This block joins the backpack of a walking exoskeleton to two sliding bars that carry its legs. Datum: middle of the hip axis, x forward, y left, z up the backpack, in mm.

- Backpack: channel of 2 mm sheet, inside faces y=±83, inside of front web x=−115, lower edge z=42. Side walls are cut away behind x=−149 below z=125. M6 screws enter both sides at x=−135, z=76, 110, 144, 178.
- Bars: 24 deep, 59.85 high, centred on z=82.5, front faces at x=−165, one from each side. Inner ends travel from y=±1 to ±48.5. M8 clamp screws come from behind at y=±62 and ±92.
- Cable clips: M4 from above at x=−177, y=±102; M4 from behind at y=−100, z=47.25.
- Each leg twists its bar with up to 100 N m about y.
- Lightest practical; 80 a year, indoors.

The block must turn 100 N m per leg into forces that thin sheet can bear. I mill it from 7075, which needs no tooling at 80 a year.

A 60 mm high channel, open to the rear, guides both bars. The block is 220 mm wide, so 61.5 mm of each bar stays inside at the widest setting. The clamp screws get about 12 mm of thread.

A hollow plug fills the foot of the backpack. With only the two lower screws, 34 mm apart, each would carry 2.9 kN. Two horns therefore run up the side walls to z=187 and use all four: 100 N m × 51 / 5,780 mm² gives 0.88 kN on the end screws. The horns are 22 mm wide and 9.4 thick, enough for the M6 threads.

Elsewhere the metal only has to close the section, so pockets from the front, and four under the bars, leave 3 mm webs.

CAD program (FreeCAD, mm):

```python
"""Pelvis block. A channel for both slides, and a hollow plug that fills the foot of the torso frame."""

import FreeCAD as App
import Part
from FreeCAD import Vector

X, Y, Z = Vector(1, 0, 0), Vector(0, 1, 0), Vector(0, 0, 1)
PELVIS_Z, PELVIS_H, PELVIS_W, PELVIS_FRONT, PELVIS_SCREW_X = 82.5, 81, 220, -151, -135
PELVIS_SCREW_Z, HORN_W = range(76, 179, 34), 22  # two horns carry the hips' torque up into the frame's full section
SLIDE_FACE = -165
SLIDE_H = 60
CLAMP_Y = (62, 92)
FRAME_FRONT = -113
FRAME_BACK = -183
FRAME_Y = 85
FRAME_T = 2
FRAME_CLIP_Y = 102
GROMMET_X = -165
PITCH = {2.5: 0.45, 3: 0.5, 4: 0.7, 5: 0.8, 6: 1, 8: 1.25}
CLIP_SCREW = 12
PELVIS_TOP = PELVIS_Z + PELVIS_H / 2


def grid(width, height):
    return [(u * width / 2, v * height / 2) for u in (-1, 1) for v in (-1, 1)]


def slab(x, length, y, width, bottom, top, radius=0):
    """A box from x forward, centred on y, with its edges along x rounded."""
    box = Part.makeBox(length, width, top - bottom, Vector(x, y - width / 2, bottom))
    if radius:
        box = box.makeFillet(radius, [e for e in box.Edges if e.BoundBox.XLength > length / 2])
    return box


def drilled(places, d, depth):
    """Holes down from each place (point, normal), with a flat end."""
    return [Part.makeCylinder(d / 2, depth, point, -normal) for point, normal in places]


def tapped(places, size, depth):
    """Blind threads, with the tap drill three pitches deeper."""
    core, end = round(size - PITCH[size], 2 if size < 3 else 1) / 2, depth + 3 * PITCH[size]
    tools = []
    for point, normal in places:
        thread = Part.makeCylinder(size / 2, depth, point, -normal)
        drill = Part.makeCylinder(core, end, point, -normal)
        tip = Part.makeCone(core, 0, 0.6 * core, point - normal * end, -normal)
        tools.append(thread.multiFuse([drill, tip]))
    return tools


def pelvis_screws(side):
    """Places on a side face, looking away from the middle plane."""
    return [(Vector(PELVIS_SCREW_X, side * inner, z), Y * side) for z in PELVIS_SCREW_Z]


CORD_CLIP = (Vector(FRAME_BACK, -100, PELVIS_Z - 35.25), -X)

inner, web = FRAME_Y - FRAME_T, FRAME_FRONT - FRAME_T
bottom = PELVIS_TOP - PELVIS_H

block = slab(FRAME_BACK, PELVIS_FRONT - FRAME_BACK, 0, PELVIS_W, bottom, PELVIS_TOP, 4)
plug = slab(PELVIS_FRONT, web - PELVIS_FRONT - FRAME_T, 0, 2 * inner - 0.2, bottom, PELVIS_TOP)
horns = slab(PELVIS_SCREW_X - HORN_W / 2, HORN_W, 0, 2 * inner - 0.2, PELVIS_Z, PELVIS_SCREW_Z[-1] + 9, 2)
block = block.fuse(plug).fuse(horns).removeSplitter()

block = block.cut(slab(SLIDE_FACE - 30, 30, 0, PELVIS_W, PELVIS_Z - SLIDE_H / 2, PELVIS_Z + SLIDE_H / 2))
for floor, half, top in ((PELVIS_FRONT, inner - 9.5, PELVIS_SCREW_Z[-1] + 30), (SLIDE_FACE + 3, CLAMP_Y[0] - 9, PELVIS_TOP - 3)):
    block = block.cut(slab(floor, 50, 0, 2 * half, bottom + 3, top, 10.5))
block = block.cut(slab(PELVIS_SCREW_X + HORN_W / 2, HORN_W, 0, PELVIS_W, bottom + 3, bottom + 3 + PELVIS_H))

# pockets under the slides
for y, z in grid(162, 38):
    block = block.cut(slab(SLIDE_FACE, PELVIS_FRONT - SLIDE_FACE - 3, y, 50, PELVIS_Z + z - 10, PELVIS_Z + z + 10, 6.5))

holes = drilled([(Vector(SLIDE_FACE, s * y, PELVIS_Z), -X) for y in CLAMP_Y for s in (-1, 1)], 8, PELVIS_FRONT - SLIDE_FACE)
holes += drilled(pelvis_screws(-1) + pelvis_screws(1), 6, 11)
holes += tapped([CORD_CLIP], 4, 9)
holes += drilled([(Vector(GROMMET_X - CLIP_SCREW, s * FRAME_CLIP_Y, PELVIS_TOP), Z) for s in (-1, 1)], 4, 11)
for hole in holes:
    block = block.cut(hole)

result = block.removeSplitter()
Part.show(result)
```
